A serving robot shows guests that it is live by a glowing ring on top of its column. The column's cap has a ring-shaped recess, 52 mm inside, 77 mm outside and 2.5 mm deep, with six 6 mm lamp openings through its floor on a 59 mm circle; the green lamps sit on a board about 5 mm below that floor. This part closes the recess, spreads the six spots of light and keeps steam and a wet cloth out. It bears no load, and 300 are needed a year.

Six separate lamps have to read as one ring, so the part must scatter light and not just let it through. I print it in translucent resin: at 300 a year a plain ring doesn't justify a mould.

With six lamps the resin alone fails at this: 2.9 mm of it widens each 6 mm spot to about 12 mm, and the spots stand 29.5 mm apart, so guests see six dots with some 18 mm of dim ring between them. I have therefore asked the designer of the cap and its board for 24 lamps and 24 openings of 6 mm on the same 59 mm circle. That leaves 1.7 mm between openings, which the resin does bridge. The openings lie between 53 and 65 mm across, so the ring covers them all. In eight strings of three at 5 mA, the lamps draw 40 mA of the 200 mA that the board's 12 V supply gives.

It measures 52.6 mm inside and 76.4 mm outside. That leaves 0.3 mm a side in the recess for the adhesive, which also seals the lamp openings.

The ring is 2.9 mm thick in a recess of 2.5 mm. It stands 0.4 mm proud, so a ring printed slightly thin still doesn't sit low and hold a puddle. The price is a rim round the cap's flat middle: up to 0.4 mm of water, about 0.9 ml, stays there until a cloth takes it. Both upper edges are rounded by 1 mm, and a cloth runs over them without catching. The underside stays flat and bears on the recess floor.

The part in FreeCAD (millimetres):

```python
"""Light ring. z = 0 is the underside of the robot's foot; the recess floor lies at z = 299.5."""

import FreeCAD as App
import Part
from FreeCAD import Vector

COLUMN_TOP = 293
CAP_H = 9
LIGHT_IN, LIGHT_OUT, LIGHT_T = 52, 77, 2.5
PLAY = 0.3


def ring(bore, d, z0, z1):
    base = Vector(0, 0, z0)
    return Part.makeCylinder(d / 2, z1 - z0, base).cut(Part.makeCylinder(bore / 2, z1 - z0, base))


top = COLUMN_TOP + CAP_H
part = ring(LIGHT_IN + 2 * PLAY, LIGHT_OUT - 2 * PLAY, top - LIGHT_T, top + 0.4)
part = part.makeFillet(1, [e for e in part.Edges if abs(e.CenterOfMass.z - (top + 0.4)) < 0.01])

result = part
Part.show(result)
```
